A robot's antenna mast stands on a single central screw, so it could twist. This small part ties it to the frame rail beside it.

The datum is the line where the mast's flat outboard face crosses the level of the rail's top.

- The mast's face is 40 mm wide and has an M5 thread 22 mm above the datum.
- The rail's top has an M5 thread 20 mm outboard of the datum, in line with the first. The rail begins 5 mm outboard and ends at 35 mm; nothing may stand out beyond it.
- Both screws have 11.8 mm heads and are driven square to their faces.
- Someone leaning on the antenna twists the mast with up to 13 N m about its axis, 20 mm inboard of the datum.
- It stays outdoors. 40 a year.

Two flat faces at right angles, with one screw in each, make this a plain angle. It is laser-cut from 3 mm 5052-H32 sheet, which bends without cracking, then folded once and coated.

Both legs are 34 mm long, which ends just inside the rail's edge. The width is 30 mm, narrower than the mast's face. The inside radius is 4 mm, so the flat begins 7 mm from the corner. The nearer screw head starts at 14 mm and sits fully on flat metal.

The twist reaches the rail's screw 40 mm from the mast's axis: 13 N m / 0.04 m = 325 N. It acts across the width, in the plane of the rail leg, where the sheet is stiff. Holes of 5.5 mm give the screws a little room for the frame's welding tolerance.

CAD program (OpenSCAD, mm):

```openscad
// Post foot.

$fn = 96;

RAIL_Y = 290;
BRACKET_T = 3;
BRACKET_R = 4;
PROFILE = 40;
POST_Y = 250;
FOOT_W = 30;
FOOT_H = 34;
FOOT_REACH = 34;
FOOT_SCREW = 22;
CLEAR_5 = 5.5;
eps = 0.01;

function arc(c, r, from, to, n = $fn / 4) =
    [for (i = [0 : n]) let (w = from + (to - from) * i / n) c + r * [cos(w), sin(w)]];

// A hole from the origin up along z.
module drilled(d, depth) {
    translate([0, 0, -eps])
        cylinder(d = d, h = depth + 2 * eps);
}

// A sheet bent square: its outer corner on the origin, legs a along x and b along z.
module angle(a, b, t, r, width) {
    bend = [r + t, r + t];
    rotate([90, 0, 0])
        linear_extrude(height = width, center = true)
            polygon(concat(
                [[a, 0], [a, t]],
                arc(bend, r, 270, 180),
                [[t, b], [0, b]],
                arc(bend, r + t, 180, 270)
            ));
}

difference() {
    angle(FOOT_REACH, FOOT_H, BRACKET_T, BRACKET_R, FOOT_W);

    translate([0, 0, FOOT_SCREW])
        rotate([0, 90, 0])
            drilled(CLEAR_5, BRACKET_T);

    translate([RAIL_Y - POST_Y - PROFILE / 2, 0, 0])
        drilled(CLEAR_5, BRACKET_T);
}
```
